- Left end piece of the housing of a three-pole knife switch, 400 V, 250 A. It encloses the outer half of the left pole; a neighbouring shell closes the other half.
- Datum: rotor axis and that pole's mid-plane, measured outward.
- Rotor: 28 mm drum to 16.8 mm, then a 23.7 mm journal with claws to 22.8 mm. Blades, within 4.5 mm of the mid-plane, swing out at front and back.
- Terminals: 3 mm copper on the mid-plane, 28 mm wide, leaving top and bottom. Ears 32.5 x 8 mm sit 35 mm from the axis and pass on 40 N·m of lug torque.
- M4 tie rods, 35 mm above and below, clamp the stack. Their 6 mm insulating tubes end at 19.5 mm.
- A flat steel bracket lies at 35 mm.
- Arc chutes, 13 mm to each side, enter 14 to 26 mm above the axis in front and below it behind. They hook behind walls 15 to 18 mm from the axis.
- 20,000 a year.

The part must insulate beside an arc, so it is compression moulded in BMC, a thermoset that does not melt there.

- **Barrier:** 6 mm thick, centred 20 mm out. It parts the live pole from the bracket and carries the journal in a 24 mm bore.
- **Draw:** rooms open both ways from the barrier. Blade slots and chute windows run out to the open edge, so the mould needs no slides, only 0.5° of draft.
- **Terminal seats:** each floor lies half the copper's thickness from the mid-plane. The rim stands 0.15 mm short of the mid-plane, so the tie rods clamp copper, not rim on rim. Corner posts enclose the ears with 0.15 mm of play, but they cannot take the full lug torque alone. 40 N·m puts 1,300 N on each ear, whose shoulder bears on 2.1 x 2.7 mm, shared by this shell and its neighbour: 230 MPa, where BMC withstands about 150 MPa. So before the shell is made, the fitting instructions must call for a second spanner on the lug's nut. It holds the thread's share of the torque; friction under the turned bolt head can still pass on about half, 20 N·m or 116 MPa, which the posts withstand with little to spare. Without that spanner they can crack.
- **Tie bores:** 12 mm columns surround them and carry the clamping force to the bracket. Each bore steps from 6.2 to 4.3 mm inside the barrier, which stops the tube from sliding out.
- **Outer end:** a 12 mm deep hollow saves material.

CAD program (CadQuery, mm):

```python
"""End shell."""

"""A slice of the housing about its barrier, whose middle is z = 0 on the rotor axis. x runs to the back, y up.
The pole's mid-plane is z = 20, and the bracket lies at z = -15."""

from math import radians, tan
import cadquery as cq

DRAFT = 0.5
PLAY = 0.2
POLE_PITCH = 40
CASE_W, CASE_D, CASE_H = 150, 36, 86
ROOM_D, ROOM_H, BARRIER = 30, 78, 6
END_AT = 1.5 * POLE_PITCH  # outer barriers
END_L = CASE_W / 2 - END_AT
POLE_L = POLE_PITCH / 2
SLOT_W, SLOT_H = 11, 51
SEAM = 0.3  # the shells stand apart, so that the tie rods clamp the terminals
TIE_AT = 35
TIE_HOLE = 4.3
TIES = ((0, TIE_AT), (0, -TIE_AT))
TUBE_D = 6
TUNNEL_D, SEAT_W, SEAT_LOW, SEAT_PLAY = 12, 6, 26.5, 0.15  # corner posts hold the terminals by their ears, while a second spanner holds the lug's nut
BAR_W = 25
BAR_T = 3
BAR_REACH = 82
CONTACT_AT = 19
CONTACT_W = 28
EAR_W = 32.5
EAR_L = 8
NOSE_W, NOSE_ANGLE = 18, 30  # the blades meet a slanted edge, and leave it last at the chute
JOGGLE_AT = 45
JOURNAL_D = 24
CHUTE_W = 26
CHUTE_LOW = 14
LINTEL_BEVEL = (2.5, 3.5)


def outline(*corners):
    """A closed wire through corners of (x, y, corner radius)."""
    face = cq.Face.makeFromWires(cq.Wire.makePolygon([cq.Vector(x, y, 0) for x, y, _ in corners], close=True))
    for x, y, radius in corners:
        corner = min(face.Vertices(), key=lambda v: (v.Center() - cq.Vector(x, y, 0)).Length)
        face = face.fillet2D(radius, [corner])
    return face.outerWire()


def lead_in():
    """The ends of a terminal's slanted edge."""
    return [(CONTACT_AT, NOSE_W / 2), (CONTACT_AT + (CONTACT_W - NOSE_W) / 2 * tan(radians(NOSE_ANGLE)), CONTACT_W / 2)]


def terminal_outline():
    side, ear, low, high = CONTACT_W / 2, EAR_W / 2, TIE_AT - EAR_L / 2, TIE_AT + EAR_L / 2
    half = [(BAR_REACH, BAR_W / 2, 1.5), (JOGGLE_AT - 0.5, BAR_W / 2, 1), (CASE_H / 2, side, 1),
            (high, side, 0.8), (high, ear, 0.8), (low, ear, 0.8), (low, side, 0.8), *[(x, y, 1.5) for x, y in lead_in()[::-1]]]
    return outline(*half, *[(x, -y, radius) for x, y, radius in half[::-1]])


def lintel():
    """The bevelled top of a chute's window, from the inside to the front."""
    return [(LINTEL_BEVEL[0] - CASE_D / 2, SEAT_LOW), (-CASE_D / 2, SEAT_LOW + LINTEL_BEVEL[1])]


end_mouth = cq.Workplane("XY", origin=(0, 0, -END_L))
pole_mouth = cq.Workplane("XY", origin=(0, 0, POLE_L))

section = cq.Sketch().rect(CASE_D, CASE_H).vertices().fillet(3).reset()
part = (
    cq.Workplane("XY").placeSketch(section).extrude(POLE_L, taper=DRAFT)
    .union(cq.Workplane("XY").placeSketch(section).extrude(-END_L, taper=DRAFT))
)

# The end's room, with tunnels for the tie rods
end_room = (
    cq.Sketch().rect(ROOM_D, ROOM_H).vertices().fillet(1).reset()
    .rarray(1, CASE_H, 1, 2).slot(CASE_H - 2 * TIE_AT, TUNNEL_D, angle=90, mode="s").reset()
)
part = part.cut(end_mouth.placeSketch(end_room).extrude(END_L - BARRIER / 2, taper=DRAFT))

# The pole's room, with corner posts as well
post_x, post_y = CASE_D / 2 - SEAT_W, SEAT_LOW
pole_room = (
    cq.Sketch().rect(ROOM_D, ROOM_H).vertices().fillet(1).reset()
    .rarray(1, CASE_H, 1, 2).slot(CASE_H - 2 * TIE_AT, TUNNEL_D, angle=90, mode="s").reset()
    .rarray(CASE_D, CASE_H, 2, 2).rect(2 * SEAT_W, CASE_H - 2 * SEAT_LOW, mode="s").reset()
    .vertices(cq.selectors.BoxSelector((-post_x - 0.5, -post_y - 0.5, -1), (post_x + 0.5, post_y + 0.5, 1)))
    .fillet(1).reset()
)
part = part.cut(pole_mouth.placeSketch(pole_room).extrude(BARRIER / 2 - POLE_L, taper=DRAFT))

# Seam and slots
part = part.cut(pole_mouth.box(CASE_D, CASE_H, SEAM))
part = part.cut(pole_mouth.rect(2 * CASE_D, SLOT_H).extrude(-SLOT_W / 2, taper=DRAFT))

# Chute windows
window = (
    pole_mouth.polyline([(-CASE_D, CHUTE_LOW), (0, CHUTE_LOW), (0, SEAT_LOW), *lintel()]).close()
    .extrude(-(CHUTE_W / 2 + PLAY), taper=DRAFT)
)
part = part.cut(window).cut(window.rotate((0, 0, 0), (0, 0, 1), 180))

# Terminal seats
seat = (
    cq.Workplane("XY").newObject([terminal_outline()]).toPending()
    .offset2D(SEAT_PLAY).extrude(-BAR_T / 2)
    .translate((0, 0, POLE_L))
)
for angle in (90, 270):
    part = part.cut(seat.rotate((0, 0, 0), (0, 0, 1), angle))

# Tie rod bores
part = part.cut(
    end_mouth.pushPoints(TIES).circle(TIE_HOLE / 2 + END_L * tan(radians(DRAFT))).extrude(END_L, taper=DRAFT)
)
part = part.cut(
    pole_mouth.pushPoints(TIES).circle((TUBE_D + PLAY) / 2 + POLE_L * tan(radians(DRAFT))).extrude(-POLE_L, taper=DRAFT)
)

# Journal
part = part.cut(cq.Workplane("XY").circle(JOURNAL_D / 2).extrude(BARRIER / 2, both=True))

result = part
```
